- The mounting plate of a hand-brake bracket that hangs under a rail cart's frame.
- Datum: the plate's middle; x across the cart, y toward the braked wheel.
- Above: a frame pad, 275 x 356 mm, with M12 threads at x = ±50, y = ±160. It has a 28 mm relief hole over the pivot.
- Below: two 15 mm side plates are welded on. Their inner faces are at x = ±85, and they run from y = -178 to +127.
- A pivot screw comes up from below at x = 50, y = 2. Its M20 thread is 27 mm long, begins at this plate's underside and screws into the plate.
- Load: if the brake is pulled hard, 14 kN along y, acting 185 mm below the mounting face.
- Welding shifts things by some tenths of a millimetre.
- 80 a year.

The hard pull tips the bracket with 14 x 0.185 = 2.6 kN m. Bolt rows 320 mm apart turn that into about 4 kN per bolt, or 48 MPa in an M12.

The plate is 20 mm S235, laser-cut to 230 x 356 mm. Its thickness gives the pivot screw a full diameter of M20 thread, and the screw's last 7 mm pass into the relief above. The width leaves 15 mm outside each side plate for a fillet weld.

The holes wait until the bracket is welded. The four 13.5 mm clearance holes and the M20 thread are drilled and tapped in the finished bracket, because welding would move a thread cut earlier and tilt the pivot. The corners are rounded to 10 mm, and the part is painted with the bracket.

The part in OpenSCAD (millimetres):

```openscad
// Bracket top.

$fn = 96;

WHEEL_X = 525;
CRANK_X = -475;
CRANK_LONG = 100;
NUT_BACK = 6;
NUT_L = 58;
SIDE_T = 15;
SIDE_IN = CRANK_X + NUT_L / 2 + NUT_BACK + WHEEL_X;
BRACKET_TOP_T = 20;
MOUNT_S = 98;
MOUNT_L = 356;
MOUNT_BOLTS = [for (x = [-50, 50], y = [-160, 160]) [x, y]];
CLEAR_12 = 13.5;


module rounded_rectangle(w, l, r) {
    offset(r = r)
        square([w - 2 * r, l - 2 * r], center = true);
}

module circles(d, places) {
    for (place = places)
        translate(place)
            circle(d = d);
}


linear_extrude(height = BRACKET_TOP_T, center = true)
    difference() {
        rounded_rectangle(2 * (SIDE_IN + SIDE_T) + 30, MOUNT_L, 10);
        circles(CLEAR_12, MOUNT_BOLTS);
        circles(20, [[CRANK_X + WHEEL_X, CRANK_LONG - MOUNT_S]]);
    }
```
